We need the rod between the piston and the wedge of a small air gripper. Measure from its piston end, z = 0.

The piston has a 4.76 mm socket over the first 2.8 mm, with a 4.5 x 1 nitrile O-ring in a groove from z 0.75 to 2.05 that seals on the rod, and an M2.5 screw enters the rod's end by 4.15 mm, tightened to 0.4 N·m. The wedge has a 4.76 mm socket whose floor stands at z 12.93, and an M3 thread through the 4.0 mm beyond. The rod is run into the wedge by hand with thread lock, and the screw's torque then turns it tight.

Between them the rod slides in an anodised hole of 4.74 mm, with a 4.5 x 1.5 nitrile O-ring at its middle. Over the stroke the hole covers z 2.8 to 11.4. The piston end is pushed through that O-ring at assembly. Load is 197 N in compression and 185 N in tension, with 6.9 bar on one side of the seal. One per gripper, 1,500 a year.

The running face must slide in a seal and a plain guide for the life of the gripper, while both ends need threads. 16MnCr5 allows both: the rod is turned and threaded soft, then only the running face is case hardened, and the whole 4.70 mm diameter is ground.

At 4.70 mm it has about 0.035 mm of play in the guide. The piston end tapers by 0.25 mm in radius over 0.7 mm, so that it opens the O-ring without cutting it. It ends just short of the O-ring in the piston's socket, which seals on the full 4.70 mm, ground like the running face.

The wedge end steps down to an M3 stud, and the shoulder seats on the socket's floor. A relief of 2.3 mm diameter behind the thread lets the shoulder seat fully. It is the thinnest section: 185 / 4.15 mm² = 45 MPa in tension from the air. Tightening loads it more: 0.4 N·m pulls the M3 stud with about 0.4 / (0.2 × 0.003) = 670 N, or 161 MPa, and twists the relief with at most 16 × 400 / (π × 2.3³) = 167 MPa. Together that is √((161 + 45)² + 3 × 167²) = 355 MPa at most, and the core, quenched with the case, yields at about 600 MPa.

The M2.5 hole has 4.8 mm of full thread, more than the screw's 4.15 mm, and leaves 1.1 mm of wall around it beyond the taper.

The part in build123d (millimetres):

```python
"""Shaft."""

import math
from build123d import *

INCH = 25.4
STROKE = 2.05  # of each jaw
M2_5 = (2.5, 0.45, 2.05)
M3 = (3, 0.5, 2.5)
DRILL_POINT = 118
TAP_LEAD = 1.5  # pitches of unfinished thread behind the tip of a bottoming tap
TAP_ROOM = 1.5  # pitches of drilled hole under the tip


def tap_depths(thread, full):
    """How deep the tap's tip and the drill go, for so much full thread in a blind hole."""
    tip = math.ceil(100 * (full + TAP_LEAD * thread[1])) / 100
    return tip, math.ceil(100 * (tip + TAP_ROOM * thread[1])) / 100


BODY_H = 28.1
SLOT_D = 9.4
FLOOR_Z = BODY_H - SLOT_D
RING_Z = 0.7
RING_T = 0.79
GUIDE_D = 3 / 16 * INCH
CAP_Z = RING_Z + RING_T
CAP_T = 3.8
PISTON_T = 3.8
PISTON_BOSS_H = 0.5
PISTON_H = PISTON_T + 2 * PISTON_BOSS_H
PISTON_SOCKET = 2.8  # locates the shaft
WEDGE_ANGLE = 30  # from the piston's axis
SLOPE = math.tan(math.radians(WEDGE_ANGLE))
WEDGE_H = 5.2
WEDGE_SOCKET = 1.2  # locates the shaft
WEDGE_EDGE = 0.3
LIFT = STROKE / SLOPE
PISTON_Z = CAP_Z + CAP_T + LIFT
ROOF_Z = PISTON_Z + PISTON_H
WEDGE_Z = FLOOR_Z + (SLOT_D + LIFT) / 2  # its middle
SHAFT_Z = ROOF_Z - PISTON_SOCKET
SHAFT_D = GUIDE_D - 0.06  # with room for the anodising
SHAFT_L = WEDGE_Z - WEDGE_H / 2 + WEDGE_SOCKET - SHAFT_Z
SHAFT_LEAD = (0.25, 0.7)  # radial and axial, to pass the seal
SHAFT_DEPTH = 4.8  # of full thread; the piston's screw enters 4.15
SHAFT_TAP, SHAFT_DRILL = tap_depths(M2_5, SHAFT_DEPTH)
SHAFT_SINK = 2.8
STUD_L = WEDGE_H - WEDGE_SOCKET
STUD_RELIEF_D, STUD_RELIEF_W = 2.3, 1.3
STUD_EDGE = 0.35
BASE_FACE = Plane(origin=(0, 0, 0), x_dir=(1, 0, 0), z_dir=(0, 0, -1))


def point_length(d):
    """The length of a twist drill's point."""
    return d / 2 / math.tan(math.radians(DRILL_POINT / 2))


def blind_hole(d, depth, sink, drill_d, drill_depth, pointed=True):
    """A countersunk thread or reamed hole and the drilling beyond it, from z = 0 down."""
    tip = drill_depth + (point_length(drill_d) if pointed else 0)
    outline = [(0, 0), (sink / 2, 0), (d / 2, (d - sink) / 2), (d / 2, -depth), (drill_d / 2, -depth), (drill_d / 2, -drill_depth), (0, -tip)]
    with BuildPart(mode=Mode.PRIVATE) as hole:
        with BuildSketch(Plane.XZ) as section:
            Polygon(*dict.fromkeys(outline), align=None)
        revolve(section.sketch, Axis.Z)
    return hole.part


def shaft_profile():
    """Radius and height along the shaft's outside, from the piston's end to the stud's tip."""
    r, stud, relief, tip = SHAFT_D / 2, M3[0] / 2, STUD_RELIEF_D / 2, SHAFT_L + STUD_L
    return [(r - SHAFT_LEAD[0], 0), (r, SHAFT_LEAD[1]), (r, SHAFT_L - WEDGE_EDGE), (r - WEDGE_EDGE, SHAFT_L), (relief, SHAFT_L),
            (relief, SHAFT_L + STUD_RELIEF_W), (stud, SHAFT_L + STUD_RELIEF_W), (stud, tip - STUD_EDGE), (stud - STUD_EDGE, tip)]


thread = blind_hole(M2_5[0], SHAFT_TAP, SHAFT_SINK, M2_5[2], SHAFT_DRILL)
with BuildPart() as shaft:
    with BuildSketch(Plane.XZ):
        Polygon((0, 0), *shaft_profile(), (0, SHAFT_L + STUD_L), align=None)
    revolve(axis=Axis.Z)
    with Locations(BASE_FACE):
        add(thread, mode=Mode.SUBTRACT)

result = shaft.part
```
